- Closes an upright slot in the front of a wood crusher, between the hinged hood and the fixed casing wall, against flying chips.
- Sizes are from the rotor's axis, seen from the front. The hood's front wall ends at x 55; the fixed wall starts at x 63.
- It is welded to a spacer on the hood that covers x 40 to 55, and to the hood's shell, inside radius 349 about (0, 18).
- Depths are from the fixed wall's inner face: the spacer ends 2.5 behind it, and knives sweep past 10 behind it.
- Allow the hood 2.5 of side play each way. It lifts off a joint at y 0.
- A round opening of 104 about the axis must stay free.
- 300 a year.

Depth decides this part. From the spacer to the knives there is 7.5. A 3 mm plate leaves 4.5, and still 2 when the hood stands at the end of its side play. The same play the other way just brings it to the fixed wall.

It is a flat strip of S235, cut by laser. It runs from x 40, for the full width of the spacer, to x 67, so it laps 4 behind the fixed wall. The top follows the hood's shell for welding. The foot is cut round the 104 opening and otherwise ends 2 above the joint. The lap has no seal, so it stops chips but not all dust.

The part in build123d (millimetres):

```python
"""Hood lip."""

from build123d import *

PLATE_T = 6
CASE_R = 355
AIR_HOLE_D = 104
HOOD_RISE = 18  # straight skirt under the arch
WRAPPER_R = CASE_R - PLATE_T  # inside; this one skin is the milling chamber's wall
LIP_X0 = 40
LIP_X1 = 67
LIP_GAP = 2
LIP_T = 3


def span(x0, y0, x1, y1):
    """The corners of a rectangle."""
    return [(x0, y0), (x1, y0), (x1, y1), (x0, y1)]


def arch(radius, rise):
    """A half round on a straight skirt, standing on the casing's joint."""
    with BuildSketch(mode=Mode.PRIVATE) as outline:
        with BuildLine():
            CenterArc((0, rise), radius, 0, 180)
            Polyline((-radius, rise), *([(-radius, 0), (radius, 0)] if rise else []), (radius, rise))
        make_face()
    return outline.sketch


edge_x = LIP_X1
low = LIP_GAP
thickness = LIP_T

with BuildPart() as lip:
    with BuildSketch():
        add(arch(WRAPPER_R, HOOD_RISE))
        Polygon(*span(LIP_X0, low, edge_x, 2 * CASE_R), align=None, mode=Mode.INTERSECT)
        Circle(AIR_HOLE_D / 2, mode=Mode.SUBTRACT)
    extrude(amount=thickness)

result = lip.part
```
